Input shaft of a strain wave reducer: it turns at 3,500 rpm, briefly 5,600, takes 1.2 N m, and bends a flexible bearing oval. Positions are from its rear end.

- A fixed cable tube, 26 mm outside, passes through without contact.
- Rear end: a pulley of 38 mm bore, held by six M3 screws on 33.5 mm.
- Ball bearings, 40 mm bore and 7 mm wide, start at 14.6 and 42 mm.
- Flexible bearing: 45 mm bore, inner ring 6 mm wide, from 35 to 41 mm, pressed on from the front. It needs 0.32 mm of lift at two places. Its cage, 50 to 55 mm in diameter, can walk rearward from 33.5 mm.
- Thrust: 130 N either way. A loose flat ring, from 41 to 42 mm, carries the forward thrust from the flexible bearing to the front ball bearing.
- Seal lips run on 38 mm at 9.9 and 51.6 mm; the front end is at 55.5 mm.
- Surroundings: a 60 mm bore, itself flexing 0.32 mm.
- Quantity: 3,000 a year.

Any error between cam and journals would unbalance the gear mesh, so the cam is one piece with the shaft. It is turned from 42CrMo4 tube and induction hardened to 56 HRC. Cam, journals and seal tracks are then ground in one holding, with undercuts 0.2 mm deep at the shoulders for the wheel.

The cam is an ellipse with half axes of 22.83 and 22.19 mm: the bearing's 22.5 mm, plus 0.01 mm of press, plus or minus 0.32 mm. A 47 mm shoulder takes the bearing's rearward thrust. Behind it a 53 mm collar stands 0.3 mm from the cage and stops it walking out.

The 29 mm bore gives the tube 1.5 mm a side. It can hardly be larger, since the M3 threads have only 0.75 mm of wall to the bore, and no more than that to the outside. Their drillings end at 8.5 mm, short of the seal lip at 9.9 mm, so the hardened track starts beyond them. The shallow cone at the rear end narrows the shaft by only 0.8 mm on the diameter, and the front chamfer by 1.6 mm; a lip seal of this size wants about 3 mm. Both seals therefore go on over a tapered sleeve that pilots in the bore and covers the shaft's edge.

The model, in CadQuery:

```python
"""Hollow shaft. Seal tracks, journals and cam are induction hardened to 56 HRC and ground true to each other."""

import math
import cadquery as cq

WIDE_EDGE = 0.8  # at the front of the shaft
LEAD_IN = 0.3  # chamfer of seats and spigots
HOLE_EDGE = 0.2  # chamfer of holes
SEAL_LEAD_L = 1.5  # of the shallow cone at the rear end
JOURNAL_PRESS, CAM_PRESS = 0.01, 0.02  # interference on the diameter
DRILL_POINT = 140
INPUT_PCD, INPUT_BOLTS = 33.5, 6  # for a pulley or rotor
M3 = (3, 0.5)
THREAD_DEPTH, TAP_DRILL_DEPTH = 6, 8
BEARING_D = 40
BEARING_W = 7
WAVE_D = 45
WAVE_INNER_W = 6
SEAL_SINK = 0.3
SEAL_W = 5
SEAL_SEAT = SEAL_W + SEAL_SINK
REAR_PLATE = 4
SEAL_STOP_W = 0.9
RING_RELIEF = 0.3
SHIM_SEAT = 8  # from the rear cover's outer face, like each Z_ place below; the shaft's rear end stands SHAFT_OUT behind that face
BOSS_W = 3
LIFT = 0.32  # of the cam at its long axis
INNER_W = 20
INNER_GAP = 1
RELIEF_W = 1
SPLINE_W = 10
FLANGE_W = 8.5
SKIRT = 3  # by which the front cover reaches back over the gear ring behind it
PILOT_H = 6
COVER_H = FLANGE_W + PILOT_H
COVER_STOP = COVER_H - SEAL_SEAT - SEAL_STOP_W
COVER_SHOULDER = COVER_STOP - RING_RELIEF
SHAFT_D, BORE = 38, 29
SHAFT_OUT = 6  # at the rear
FRONT_LAND = 23  # of the bore, which is H7 at both ends
BORE_RELIEF_D, REAR_LAND = 29.5, 10
SHAFT_BODY_D = 43
COLLAR_D, COLLAR_W, COLLAR_GAP = 53, 1.2, 1.8  # keeps the wave bearing's cage in
CAM_STOP_D, COLLAR_FILLET = 47, 0.8
SHAFT_LEAD = 0.4  # a side, for the rear seal; the tapped holes leave room for no more
JOURNAL_D = BEARING_D + JOURNAL_PRESS
CAM_LONG, CAM_SHORT = ((WAVE_D + CAM_PRESS) / 2 + side * LIFT for side in (1, -1))  # its half axes
UNDERCUT = 0.2  # for the grinding wheel, at the shoulder of the cam and of each journal and seal track
CAM_NECK_D = 2 * (CAM_SHORT - UNDERCUT)
INPUT_HOLE_EDGE = 0.1
STOP_RING_T = 1
SHIM_T = 0.5
END_PLAY = 0.1  # of the shaft, set by choosing the shim's thickness
Z_FLEX = REAR_PLATE
Z_OUTER = Z_FLEX + BOSS_W
Z_INNER = Z_OUTER + INNER_GAP
Z_SPLINE = Z_INNER + INNER_W
Z_COVER = Z_SPLINE + SPLINE_W - SKIRT
Z_FLANGE = Z_COVER + FLANGE_W
Z_FRONT = Z_FLANGE + PILOT_H
Z_REAR_BEARING = SHIM_SEAT + SHIM_T + END_PLAY
Z_FRONT_BEARING = Z_COVER + COVER_SHOULDER - BEARING_W
Z_CAM = Z_FRONT_BEARING - STOP_RING_T - WAVE_INNER_W
SHAFT_L = SHAFT_OUT + Z_FRONT
REAR_JOURNAL = SHAFT_OUT + Z_REAR_BEARING
FRONT_JOURNAL = SHAFT_OUT + Z_FRONT_BEARING
CAM = SHAFT_OUT + Z_CAM
COLLAR = CAM - COLLAR_GAP - COLLAR_W
REAR_SHOULDER, FRONT_TRACK = REAR_JOURNAL + BEARING_W, FRONT_JOURNAL + BEARING_W
REAR_UNDERCUTS = [(SHAFT_D, REAR_JOURNAL - RELIEF_W), (JOURNAL_D, REAR_SHOULDER - RELIEF_W)]
FRONT_UNDERCUTS = [(SHAFT_D, FRONT_TRACK), (JOURNAL_D, FRONT_JOURNAL)]
FLIP = cq.Plane(origin=(0, 0, 0), xDir=(1, 0, 0), normal=(0, 0, -1))  # faces the rear


def section(*corners):
    """Half the section of a turned piece, through corners given as (diameter, z)."""
    return cq.Workplane("XZ").polyline([(d / 2, z) for d, z in corners]).close()


def rims(body, *places):
    """The round edges at (diameter, z)."""
    return body.edges("%CIRCLE").filter(
        lambda edge: any(abs(2 * edge.radius() - d) + abs(edge.Center().z - z) < 1e-4 for d, z in places))


def point_of(d):
    """Height of a drill's point."""
    return d / 2 / math.tan(math.radians(DRILL_POINT / 2))


def tapped_hole(thread, edge=HOLE_EDGE):
    """A blind tapped hole that runs down from z = 0."""
    d, pitch = thread
    core = d - pitch
    return section((0, 0), (d + 2 * edge, 0), (d, -edge), (d, -THREAD_DEPTH), (core, -THREAD_DEPTH),
                   (core, -TAP_DRILL_DEPTH), (0, -TAP_DRILL_DEPTH - point_of(core))).revolve(360, (0, 0), (0, 1))


cam_from, cam_end, collar_end, ramp = CAM + RELIEF_W, CAM + WAVE_INNER_W, COLLAR + COLLAR_W, BORE_RELIEF_D - BORE
shaft = section((BORE, 0), (SHAFT_D - 2 * SHAFT_LEAD, 0), (SHAFT_D, SEAL_LEAD_L), (SHAFT_D, REAR_JOURNAL),
                (JOURNAL_D, REAR_JOURNAL), (JOURNAL_D, REAR_SHOULDER), (SHAFT_BODY_D, REAR_SHOULDER), (SHAFT_BODY_D, COLLAR),
                (COLLAR_D, COLLAR), (COLLAR_D, collar_end), (CAM_STOP_D, collar_end), (CAM_STOP_D, CAM),
                (CAM_NECK_D, CAM), (CAM_NECK_D, cam_from), (JOURNAL_D, cam_from),
                (JOURNAL_D, FRONT_TRACK), (SHAFT_D, FRONT_TRACK), (SHAFT_D, SHAFT_L),
                (BORE, SHAFT_L), (BORE, SHAFT_L - FRONT_LAND), (BORE_RELIEF_D, SHAFT_L - FRONT_LAND - ramp),
                (BORE_RELIEF_D, REAR_LAND + ramp), (BORE, REAR_LAND)).revolve(360, (0, 0), (0, 1))
shaft = rims(shaft, (SHAFT_BODY_D, COLLAR), (CAM_STOP_D, collar_end)).fillet(COLLAR_FILLET)
shaft = rims(shaft, (SHAFT_D, SHAFT_L), (BORE, SHAFT_L)).chamfer(WIDE_EDGE)
shaft = rims(shaft, (BORE, 0), (JOURNAL_D, REAR_JOURNAL), (JOURNAL_D, FRONT_TRACK)).chamfer(LEAD_IN)

undercuts = (
    cq.Workplane("XZ")
    .pushPoints([(d / 2 - UNDERCUT, z) for d, z in REAR_UNDERCUTS + FRONT_UNDERCUTS])
    .rect(UNDERCUT, RELIEF_W, centered=False)
    .revolve(360, (0, 0), (0, 1))
)
shaft = shaft.cut(undercuts)

cam = (  # the cam
    cq.Workplane("XY", origin=(0, 0, cam_from))
    .ellipse(CAM_LONG, CAM_SHORT)
    .extrude(cam_end - LEAD_IN - cam_from)
)
cam_lead = (  # its lead-in
    cq.Workplane("XY", origin=(0, 0, cam_end - LEAD_IN))
    .ellipse(CAM_LONG, CAM_SHORT)
    .workplane(offset=LEAD_IN)
    .ellipse(CAM_LONG - LEAD_IN, CAM_SHORT - LEAD_IN)
    .loft(ruled=True)
)
bore = cq.Workplane("XY", origin=(0, 0, CAM)).circle(BORE / 2).extrude(WAVE_INNER_W)
shaft = shaft.union(cam).union(cam_lead).cut(bore)

input_hole = tapped_hole(M3, INPUT_HOLE_EDGE).val()
input_holes = (
    cq.Workplane(FLIP)
    .polarArray(INPUT_PCD / 2, 0, 360, INPUT_BOLTS)
    .eachpoint(lambda loc: input_hole.moved(loc), useLocalCoordinates=True)
)
shaft = shaft.cut(input_holes)

result = shaft
```
